This insulator leads a 36 kV terminal out of an oil-filled transformer, outdoors. Heights are from the cover gasket's upper face.

- Below: tank hole 74 mm, cover up to 8 mm thick; room to −100 mm.
- Flat gasket, 80 to 103 mm across.
- Clamps press 30 kN on a rim 104 to 111 mm across, up to 30 mm high; they are earthed and reach +50 mm.
- M12 bolt from below: flange 28 mm across; above it two opposite round-ended ribs, 20 mm across, 5 mm thick, 12 mm high. It must not turn.
- On top: rubber ring 30 mm across on the bolt, under a live cap 47 mm inside, hanging 3 mm down.
- Room: +450 mm, 175 mm across.
- Creepage 576 mm, air distance 320 mm, impulse 170 kV.
- 1,000 N sideways, 80 mm above the top.
- Oil at 100 °C, 1 bar; rain, sun.
- At most 7 kg; 20,000 a year.

Creepage of 576 mm within 450 mm of height calls for sheds. Four, 144 to 156 mm across, give about 630 mm on a body 400 mm tall above the gasket.

Glazed porcelain stands weather and hot oil. It is turned from an extruded clay tube, so all but the keyways is round. Firing can miss by 3%, hence a 70 mm neck for the 74 mm hole. The collar is 107.5 mm across, which keeps it between 104.3 and 110.7 mm; one of 105 mm, fired 3% small, would measure 101.9 mm, 2.1 mm less than the clamps can hold.

The 78 mm trunk sees 10 MPa under the side load. A groove beside the neck lets a wheel grind the whole gasket face.

The 35 mm bore passes the bolt's flange, which stops at a shoulder 35 mm below the top. Two keyways hold the ribs and end 8 mm short of the 45° seat, so the rubber ring meets an unbroken cone. The 14 mm throat leaves 1 mm round the bolt.

The model, in CadQuery:

```python
"""Porcelain body. Z = 0 is the foot of the tail; the cover gasket's upper face is at z = 85."""

from math import cos, radians, sin, sqrt, tan
import cadquery as cq

HEIGHT = 485
EDGE = 0.8  # chamfer round the gasket face and the nose rim
TAIL_LENGTH, TAIL_TAPER = 85, 0.5
NECK_D, NECK_LENGTH = 70, 12  # a fuller neck would jam when it fires 3% large
RIBS, RIB_R, GROOVE_R = 5, 5.5, 2.5
RIB_FLANK = 60  # angle to the axis where rib and groove meet
FOOT_R = 1.5
COLLAR_D, COLLAR_RIM, COLLAR_SLOPE = 107.5, 22, 20  # a smaller collar would slip the clamps when it fires 3% small
COLLAR_R, COLLAR_ROOT_R = 5, 4
RELIEF_R = 2.5  # groove at the root of the gasket face; the clamps press the land outside it with 9 MPa
SHED_D = (156, 152, 150, 144)
TRUNK_D = ((78, 78), (78, 78), (78, 76), (74, 70))
SHED_Z, SHED_PITCH = 177, 86.5  # middle of the drip bead
SHED_SLOPE, SHED_ROOT_R = 17, 10
BEAD_R, BEAD_DROP, BEAD_BLEND = 6.5, 2.5, 3
UNDER_SLOPE, UNDER_ROOT_R = 8, 6
NOSE_D, NOSE_ANGLE, NOSE_R = 42, 21, 55
SEAT_D = 32
SEAT_ANGLE = 45
BORE_D = 35
THROAT_D = 14
HEAD, SHOULDER_R = 35, 3  # the bolt's flange bears this far under the top
KEY_W, KEY_SPAN = 6, 22  # two opposite keyways hold the bolt's two ribs against turning
KEY_DEPTH, KEY_END_R = 18, 2  # they end blind, so that the seat is whole all round
LEAD_IN = 1  # chamfer that leads the bolt and its ribs in
SEAT_Z = HEIGHT - (SEAT_D - THROAT_D) / 2 * tan(radians(SEAT_ANGLE))
SHOULDER_Z = HEIGHT - HEAD


def slope_to(point, radius, angle):
    """Where a line that rises from (r, z) at this angle reaches the radius."""
    r, z = point
    return radius, z + abs(r - radius) * tan(radians(angle))


def corner(sketch, point):
    """The corner of a half section that lies nearest to (r, z)."""
    return sketch.reset().vertices(cq.selectors.NearestToPointSelector((*point, 0)))


# Tail: a plain neck, then round ribs that taper to the foot
r, z = NECK_D / 2, TAIL_LENGTH - NECK_LENGTH
tail = cq.Workplane("XZ").moveTo(0, TAIL_LENGTH).lineTo(r, TAIL_LENGTH).lineTo(r, z)
arcs = [(RIB_R, -RIB_FLANK - TAIL_TAPER)]
for turn in [2 * RIB_FLANK] * (RIBS - 1) + [RIB_FLANK - TAIL_TAPER]:
    arcs += [(GROOVE_R, 2 * RIB_FLANK), (RIB_R, -turn)]
heading = -90
for radius, turn in arcs:
    chord = 2 * radius * sin(radians(abs(turn) / 2))
    r += chord * cos(radians(heading + turn / 2))
    z += chord * sin(radians(heading + turn / 2))
    tail = tail.tangentArcPoint((r, z), relative=False)
    heading += turn
tail = (
    tail.lineTo(r, FOOT_R)
    .tangentArcPoint((r - FOOT_R, 0), relative=False)
    .lineTo(0, 0)
    .close()
    .revolve(360, (0, 0, 0), (0, 1, 0))
)

# Collar with its clamping slope
heel = (COLLAR_D / 2, TAIL_LENGTH)
rim = (COLLAR_D / 2, TAIL_LENGTH + COLLAR_RIM)
air_side = cq.Sketch().segment((0, TAIL_LENGTH), heel).segment(rim)
rounds = [(rim, COLLAR_R)]

# Each length of trunk stands on the slope below it and carries one shed
slope, root_r = COLLAR_SLOPE, COLLAR_ROOT_R
for i, (shed_d, (lower_d, upper_d)) in enumerate(zip(SHED_D, TRUNK_D)):
    root = slope_to(rim, lower_d / 2, slope)
    r, z = shed_d / 2 - BEAD_R, SHED_Z + i * SHED_PITCH
    drip = (r, z - BEAD_R + BEAD_DROP)
    under = slope_to(drip, upper_d / 2, UNDER_SLOPE)
    rim = (r + BEAD_R * sin(radians(SHED_SLOPE)), z + BEAD_R * cos(radians(SHED_SLOPE)))
    # The underside leaves the bead this far from the drip point
    drop, angle = BEAD_R - BEAD_DROP, radians(UNDER_SLOPE)
    reach = drop * sin(angle) + sqrt(BEAD_R**2 - (drop * cos(angle)) ** 2)
    bead = slope_to(drip, r - reach * cos(angle), UNDER_SLOPE)
    air_side.segment(root).segment(under).segment(bead).arc((r + BEAD_R, z), rim)
    rounds += [(root, root_r), (under, UNDER_ROOT_R), (bead, BEAD_BLEND)]
    slope, root_r = SHED_SLOPE, SHED_ROOT_R

# Nose, blended into the top shed
tip = (NOSE_D / 2, HEIGHT)
base = (NOSE_D / 2 + (HEIGHT - rim[1]) * tan(radians(NOSE_ANGLE)), rim[1])
rise = (rim[0] - base[0]) / (1 / tan(radians(SHED_SLOPE)) - tan(radians(NOSE_ANGLE)))
nose_root = (base[0] - rise * tan(radians(NOSE_ANGLE)), rim[1] + rise)
air_side.segment(nose_root).segment(tip).segment((0, HEIGHT)).close().assemble()
rounds.append((nose_root, NOSE_R))

for point, radius in rounds:
    corner(air_side, point).fillet(radius)
for point in (heel, tip):
    corner(air_side, point).chamfer(EDGE)
air_side.reset()

body = tail.union(
    cq.Workplane("XZ").placeSketch(air_side).revolve(360, (0, 0, 0), (0, 1, 0))
)

# Relief groove between the neck and the gasket face
relief = (
    cq.Workplane("XZ")
    .moveTo(NECK_D / 2, TAIL_LENGTH)
    .threePointArc(
        (NECK_D / 2 + RELIEF_R, TAIL_LENGTH + RELIEF_R),
        (NECK_D / 2 + 2 * RELIEF_R, TAIL_LENGTH),
    )
    .close()
    .revolve(360, (0, 0, 0), (0, 1, 0))
)
body = body.cut(relief)

# Bore, shoulder, throat and seal seat
bore = (
    cq.Workplane("XZ")
    .moveTo(0, 0)
    .lineTo(BORE_D / 2, 0)
    .lineTo(BORE_D / 2, SHOULDER_Z - SHOULDER_R)
    .tangentArcPoint((-SHOULDER_R, SHOULDER_R))
    .lineTo(THROAT_D / 2, SHOULDER_Z)
    .lineTo(THROAT_D / 2, SEAT_Z)
    .lineTo(SEAT_D / 2, HEIGHT)
    .lineTo(0, HEIGHT)
    .close()
    .revolve(360, (0, 0, 0), (0, 1, 0))
)
body = body.cut(bore)
body = body.faces("<Z").edges(cq.selectors.RadiusNthSelector(0)).fillet(FOOT_R)

# Blind keyways up from the shoulder, and one lead-in round throat and keyways
keyways = (
    cq.Workplane("XY", origin=(0, 0, SHOULDER_Z))
    .slot2D(KEY_SPAN, KEY_W)
    .extrude(KEY_DEPTH)
    .faces(">Z")
    .edges()
    .fillet(KEY_END_R)
)
body = body.cut(keyways)
mouth = KEY_SPAN / 2 + 1
body = body.edges(
    cq.selectors.BoxSelector(
        (-mouth, -mouth, SHOULDER_Z - 0.5),
        (mouth, mouth, SHOULDER_Z + 0.5),
        boundingbox=True,
    )
).chamfer(LEAD_IN)

result = body
```
